This is the body of a 1,387 mm long screw-driven linear module on a gantry. It carries two ground rails. Datum: the mounting face and the left end.

- Mounting: five pads with M6 threads 22 mm either side of the centre line, at 95, 395, 695, 945 and 1,185 mm. There are 6 mm pins at the first and last: a round one, and a diamond one relieved along the module.
- Rails: 15 mm wide, 1,000 mm long, 93 mm apart, centred at 706 mm, M4 every 60 mm. Their seats are 32 mm up and must be straight and parallel. The guide blocks are 34 mm wide and run 4.3 mm above the seats; the carriage passes over the side walls 60 mm up.
- Screw axis 37 mm up. Bearing blocks between the rails need 62 mm of width, down to 7 mm.
- Blocks on the rail seats: M5 pairs 93 mm apart at 13, 194 and 1,218 mm; four M6 on 90 x 76 mm and two 6 mm pins 90 mm apart, at 1,337 mm.
- Two limit sensors on one side, at 324 and 1,156 mm, each on two M3 screws 86 mm apart and 9 mm up, with hidden leads.
- Load: up to 2 kN pulling on one rail.
- No wider than 144 mm. 60 a year.

The shape is the same along its whole length, and milling it from solid bar would cut away about 62% of the metal and still not reach the closed hollows. It is therefore a 6063-T6 extrusion, 140 mm wide, sawn to length.

An extruded face isn't straight enough for a ground rail. The two ledges are extruded 0.5 mm proud and milled, each with a 3 mm high shoulder that the rail is pushed against. Ledges, shoulders, dowel holes and rail holes come from one clamping, so they agree with each other.

The ledges are 8 mm thick, and the M4 rail screws enter them by 6.3 mm, or nine turns. The 2 kN is shared by several of these. Under each ledge a hollow saves weight, and the one on the sensors' side serves as a duct: a 7 mm side hole beside each sensor leads its cable in.

Between the ledges a 66 mm channel leaves 2 mm on each side of the bearing blocks. Its floor is 6 mm thick and takes the mounting screws. The two locating holes are 6.03 mm, so the module slides onto its pins.

The model, in FreeCAD:

```python
"""X base."""

import FreeCAD as App
import Part
from FreeCAD import Vector

LEFT = Vector(-1, 0, 0)
REAR = Vector(0, 1, 0)
UP = Vector(0, 0, 1)
DOWN = Vector(0, 0, -1)
SIDES = (-1, 1)
PITCH = {3: 0.5, 4: 0.7, 5: 0.8, 6: 1, 8: 1.25, 10: 1.5, 12: 1.5, 16: 2}  # M12 is a fine thread
CLEAR = {3: 3.4, 4: 4.5, 5: 5.5, 6: 6.6, 8: 9, 10: 11}
DOWEL_PRESS = 5.97
DOWEL_SLIP = 6.03
LEAD_IN = 0.5
MODULE_W, MODULE_FLOOR, MODULE_WALL, WALL_W = 140, 6, 5, 58
LEDGE_U, LEDGE_W, LEDGE_T, VOID_U = 33, 32, 8, (38, 58)
SHOULDER_U = 54
SHOULDER_H = 3
GROOVES_W = (30, 39, 48)
RAIL = 15
RAIL_PITCH = 60
RAIL_U = SHOULDER_U - RAIL / 2
CARRIAGE = (144, 130)
BLOCK_T = 20
BUFFER_L = 16
FIXED_L = 100
FIXED_SCREWS = (90, 76)
SENSOR_W = 15
SENSOR_HOLES = 86
SENSOR_SCREW_W = 9
FLAG_V = (19, 49)
SENSOR_WAY_D, SENSOR_WAY_V, FLOOR_SCREW_U = 7, -70, 22

# Places along the module, from its idle end.
length = 1387
motor = 1387  # the motor's flange
low = 285  # the carriage's middle on the first buffers
travel = 842  # from buffer to buffer
rail = 1000
overrun = 20  # from a limit sensor's trip to the buffer
blade = FLAG_V  # the flag's ends, from the carriage's middle
floor_screws = (95, 395, 695, 945, 1185)
high = low + travel
stops = low - CARRIAGE[1] / 2 - BUFFER_L, high + CARRIAGE[1] / 2 + BUFFER_L
middle = low + travel / 2
sensors = low + overrun + blade[0], high - overrun + blade[1]
X_TAIL_V = 13  # the block under the left end of the X cover


def grid(dx, dy, x=0, y=0):
    """The corners of a rectangle about x, y."""
    return [(x + i * dx / 2, y + j * dy / 2) for i in SIDES for j in SIDES]


def at_z(z, spots):
    return [(a, b, z) for a, b in spots]


def span(size, middle=0):
    return middle - size / 2, middle + size / 2


def drill(spots, way, d, depth):
    return [Part.makeCylinder(d / 2, depth, Vector(*spot), way) for spot in spots]


def tap(spots, way, d, depth):
    """A blind thread, drilled three pitches deeper. A through thread is a drill() at its major diameter."""
    return drill(spots, way, d, depth) + drill(spots, way, d - PITCH[d], depth + 3 * PITCH[d])


def cone_mouth(spots, way, outer, inner):
    return [Part.makeCone(outer / 2, inner / 2, (outer - inner) / 2, Vector(*spot), way) for spot in spots]


def seat(spots, way, d, depth):
    """A bore that locates something, with its lead-in."""
    bores = [Vector(*spot) + way * LEAD_IN for spot in spots]
    return drill(bores, way, d, depth - LEAD_IN) + cone_mouth(spots, way, d + 2 * LEAD_IN, d)


def window(spot, size, r=3):
    """A rounded channel along the whole module."""
    box = Part.makeBox(size[0], length, size[1], Vector(spot[0] - size[0] / 2, 0, spot[1] - size[1] / 2))
    return box.makeFillet(r, [e for e in box.Edges if abs(e.Length - length) < 0.001])


def mirrored(half):
    """The whole of an outline from its right half."""
    return half + [(-x, y) for x, y in reversed(half)]


def base_section():
    edge, wall, top = MODULE_W / 2, MODULE_W / 2 - MODULE_WALL, LEDGE_W + SHOULDER_H
    grooves = [p for w in GROOVES_W for p in ((edge, w - 1), (edge - 0.8, w), (edge, w + 1))]
    ledge = [(SHOULDER_U, top), (SHOULDER_U, LEDGE_W), (LEDGE_U, LEDGE_W)]
    half = [(edge - 1, 0), (edge, 1), *grooves, (edge, WALL_W - 1), (edge - 1, WALL_W), (wall, WALL_W), (wall, top), *ledge, (LEDGE_U, MODULE_FLOOR + 1), (LEDGE_U - 1, MODULE_FLOOR)]
    points = [Vector(u, 0, w) for u, w in mirrored(half)]
    return Part.Face(Part.makePolygon(points + points[:1]))


def rail_holes(length):
    count = (length - 20) // RAIL_PITCH + 1
    return [(i - (count - 1) / 2) * RAIL_PITCH for i in range(count)]


# The middles of the idle bearing's block, the second stop and the cover's tail support.
end_blocks = [stops[0] - BLOCK_T / 2, stops[1] + BLOCK_T / 2, X_TAIL_V]
FIXED_PINS = [(s * FIXED_SCREWS[0] / 2, 0) for s in SIDES]
# Two pins line a module up on what carries it.
floor_pins = [(0, v) for v in (floor_screws[0], floor_screws[-1])]

fixed, side = motor - FIXED_L / 2, MODULE_W / 2

part = base_section().extrude(REAR * length)
part = part.cut([
    window((s * sum(VOID_U) / 2, (MODULE_WALL + LEDGE_W - LEDGE_T) / 2), (VOID_U[1] - VOID_U[0], LEDGE_W - LEDGE_T - MODULE_WALL), 2)
    for s in SIDES
])

holes = drill([(s * RAIL_U, middle + v, LEDGE_W) for s in SIDES for v in rail_holes(rail)], DOWN, 4, LEDGE_T)
holes += drill([(s * RAIL_U, v, LEDGE_W) for s in SIDES for v in end_blocks], DOWN, 5, LEDGE_T)
holes += drill(at_z(LEDGE_W, grid(*FIXED_SCREWS, 0, fixed)), DOWN, 6, LEDGE_T)
holes += drill([(u, fixed, LEDGE_W) for u, _ in FIXED_PINS], DOWN, DOWEL_PRESS, LEDGE_T)
holes += seat(at_z(0, floor_pins), UP, DOWEL_SLIP, MODULE_FLOOR)
holes += tap([(side, k, SENSOR_SCREW_W) for v in sensors for k in span(SENSOR_HOLES, v)], LEFT, 3, 6)
holes += drill([(side, v + SENSOR_WAY_V, SENSOR_W) for v in sensors], LEFT, SENSOR_WAY_D, side - VOID_U[1])
holes += drill([(s * FLOOR_SCREW_U, v, MODULE_FLOOR) for s in SIDES for v in floor_screws], DOWN, CLEAR[6], MODULE_FLOOR)

result = part.cut(holes)
Part.show(result)
```
